All supplies enter our robot through one removable panel at the back of its base. Please design that panel. Volume is 800 a year.

Datum: centre of the opening behind it, which is 98 × 108 mm. The milled face round it is 122 × 134 mm. It has M4 threads at (±51.4, ±56.4), (±54, 0) and (0, ±59), for button heads 7.6 mm across. A 1.5 mm rubber gasket lies between.

To be carried:
- a heavy-duty connector: flange 43 × 113, body through a cut-out of 35 × 82, four M4 screws at 32 × 103 spacing, its own gasket under the flange;
- an air fitting, M10x1, with a hexagon 14 mm across its corners;
- a breather, M6, 10 mm across flats;
- an earth terminal on the inside, M4.

Nothing may need a nut inside, since the panel is closed with its cables attached. The surroundings are hosed, IP65; screws and fittings take thread locker, which also seals threads that pass through the wall. The cable plug is pulled by hand.

Every fitting must screw straight into the panel, so thickness follows from the threads. In 4 mm of S235, M4 has a full diameter of thread and the M10x1 fitting four turns. The same thickness keeps the panel flat on its rubber gasket. It is laser cut, tapped, tumbled and painted, but stays bare under the earth terminal.

The outline is 118 × 128 mm with 14 mm corners, a 10 mm band round the opening. Eight 4.5 mm holes match the base.

The connector's place is tight. Its flange must pass between the heads of the middle screws, which reach x = 3.8, and those of the corner screws, which begin at 47.6. That leaves 43.8 mm for a 43 mm flange, so its centre lies at x = 25.5.

The other half of the panel takes the air fitting at (−25, −30), the breather at (−25, 30) and the earth screw at (−14, 5). This leaves room for a spanner round both hexagons.

CAD program (build123d, mm):

```python
"""Connector plate. Its inner face lies on z = 0, with the opening's centre at the origin; y points down on the robot."""

import math
from collections import namedtuple
from build123d import *

PITCH = {3: 0.5, 4: 0.7, 5: 0.8, 6: 1, 10: 1, 12: 1}
CLEAR = {3: 3.4, 4: 4.5, 5: 5.5, 10: 11}
REAR_PLATE = (118, 128, 14)
REAR_RIM = 10
REAR_T = 4
CONNECTOR_X = 25.5
CONNECTOR_HOLES = (16, 51.5)
CONNECTOR_CUT = (35, 82, 2)
AIR_INLET, VENT, EARTH = (-25, -30), (-25, 30), (-14, 5)  # on the connector plate
DOWN = (Align.CENTER, Align.CENTER, Align.MAX)


def four(x, y):
    return [(x, y), (-x, y), (-x, -y), (x, -y)]


def above(z, x=0, y=0):
    return Plane((x, y, z), x_dir=(1, 0, 0), z_dir=(0, 0, 1))


def disc(d, x=0, y=0):
    """Outlines are circles (x, y, r), anticlockwise, with a band drawn round them; one with a negative r presses the band in."""
    return ((x, y, d / 2),)


def oblong(w, h, r, x=0, y=0):
    return tuple((x + i * (w / 2 - r), y + j * (h / 2 - r), r) for i, j in ((1, -1), (1, 1), (-1, 1), (-1, -1)))


def corners(outline):
    """Each circle of an outline, with the angles at which the band meets and leaves it."""
    leaves = [math.degrees(math.atan2(y1 - y0, x1 - x0) - math.acos((r0 - r1) / math.hypot(x1 - x0, y1 - y0)))
              for (x0, y0, r0), (x1, y1, r1) in zip(outline, outline[1:] + outline[:1])]
    return [(circle, leaves[k - 1], leaves[k - 1] + (leaves[k] - leaves[k - 1]) % math.copysign(360, circle[2])) for k, circle in enumerate(outline)]


def sketch(outline):
    with BuildSketch() as shape:
        if len(outline) == 1:
            with Locations(outline[0][:2]):
                Circle(outline[0][2])
        else:
            with BuildLine():
                arcs = [CenterArc((x, y), abs(r), a + 180 * (r < 0), b - a) for (x, y, r), a, b in corners(outline)]
                for arc, following in zip(arcs, arcs[1:] + arcs[:1]):
                    Line(arc @ 1, following @ 0)
            make_face()
    return shape.sketch


Cut = namedtuple("Cut", "kind name plane sizes")
CUTS = []


def note(kind, name, plane, **sizes):
    CUTS.append(Cut(kind, name, plane, sizes))


def tapped(name, plane, points, m, depth, through=False, core=None):
    pitch = PITCH[m]
    core = core or (depth if through else depth + 3 * pitch)
    with BuildPart() as hole:
        Cylinder(m / 2, depth, align=DOWN)
        Cylinder((m - pitch) / 2, core, align=DOWN)
    with Locations(plane), Locations(*points):
        add(hole.part, mode=Mode.SUBTRACT)
    note("tap", name, plane, points=points, d=m, depth=depth, core=core, pitch=pitch, through=through)


def sheet(outline, t, windows=(), holes=()):
    """A flat blank on z = 0 with windows (outlines) and holes (diameter, points)."""
    openings = [*(disc(d, *point) for d, points in holes for point in points), *windows]
    with BuildSketch() as blank:
        add(sketch(outline))
        for opening in openings:
            add(sketch(opening), mode=Mode.SUBTRACT)
    extrude(blank.sketch, amount=t)
    note("blank", "blank", above(t), outline=outline, t=t, openings=openings)


Hatch = namedtuple("Hatch", "outline rim screws m")  # an opening's cover, its sealing band and its screws


def oblong_hatch(size, rim, m, between=False):
    """Screws in the four corners, and on large plates between them too."""
    w, h, r = size
    off = r - (r - rim / 2) / math.sqrt(2)
    middles = [((w - rim) / 2, 0), (0, (h - rim) / 2), ((rim - w) / 2, 0), (0, (rim - h) / 2)] if between else []
    return Hatch(oblong(*size), rim, (*four(w / 2 - off, h / 2 - off), *middles), m)


REAR_HATCH = oblong_hatch(REAR_PLATE, REAR_RIM, 4, between=True)
CONNECTOR_SCREWS = [(CONNECTOR_X + x, y) for x, y in four(*CONNECTOR_HOLES)]

top = above(REAR_T)
with BuildPart() as plate:
    sheet(REAR_HATCH.outline, REAR_T, [oblong(*CONNECTOR_CUT, CONNECTOR_X)], [(CLEAR[4], REAR_HATCH.screws)])  # cut-out of a size 16B housing
    tapped("connector and earth", top, [*CONNECTOR_SCREWS, EARTH], 4, REAR_T, through=True)
    tapped("breather", top, [VENT], 6, REAR_T, through=True)
    tapped("air inlet", top, [AIR_INLET], 10, REAR_T, through=True)

result = plate.part
```
